Plate that joins a breaker arm's bracket to the hammer's housing below it.
- Datum: the tool's axis, x forward. The housing's flange is 470 x 420 x 25 mm, centred at x = -25.
- Ten M20 x 50 screws come up through that flange, each on a 3.4 mm washer: at x = -229, -93, 43 and 179 with y = ±185, and at x = 179 with y = ±45.
- Two cheeks stand on top from x = -253 to 160, outer faces at y = ±160, and two ears between them from x = -195 to 190.
- The joint takes up to 70 kN·m fore and aft, and every blow's shaking.
- Above the plate, the side screws' axes lie 25 mm from the cheeks' outer faces, less the weld.
- Quantity: 40 yearly.

Beside the cheeks' welds a nut and its spanner have hardly any room, so the plate itself carries the threads. It is 25 mm S355, and the screws have 21.6 mm left after flange and washer, a little over one diameter.

If 70 kN·m opens the joint at the rear, it tips about the flange's front edge and the two rear screws take about 49 kN each. An M20 of class 10.9 holds that with ample preload.

At 480 x 430 mm the plate stands 5 mm outside the flange all round and leaves a ledge for the welds of cheeks and ears. The outline is laser-cut with 15 mm corners. Heavy welding on one face bows the plate, so its underside is milled flat afterwards; otherwise the screws would spend their preload on pulling it down to the flange. Up to 3 mm may go: the 22 mm left still hold all 21.6 mm of thread. Only then are the holes drilled and tapped from below, when their places will stay true.

The model, in FreeCAD:

```python
"""Bracket base."""

import FreeCAD as App
import Part
from FreeCAD import Vector

BRACKET_T = 25
FLANGE_L, FLANGE_W, FLANGE_X = 480, 430, -25  # this plate; its middle from the tool's axis
FLANGE_BOLTS = [(FLANGE_X + x, y) for x in (-204, -68, 68, 204) for y in (-185, 185)] + [(FLANGE_X + 204, y) for y in (-45, 45)]


def holes(shape, points, d):
    return shape.cut([Part.makeCylinder(d / 2, BRACKET_T + 2, Vector(x, y, -1)) for x, y in points])


base = Part.makeBox(FLANGE_L, FLANGE_W, BRACKET_T, Vector(FLANGE_X - FLANGE_L / 2, -FLANGE_W / 2, 0))
corners = [e for e in base.Edges if abs(e.CenterOfMass.z - BRACKET_T / 2) < 1e-6]
base = base.makeFillet(15, corners)
base = holes(base, FLANGE_BOLTS, 20)

result = base
Part.show(result)
```
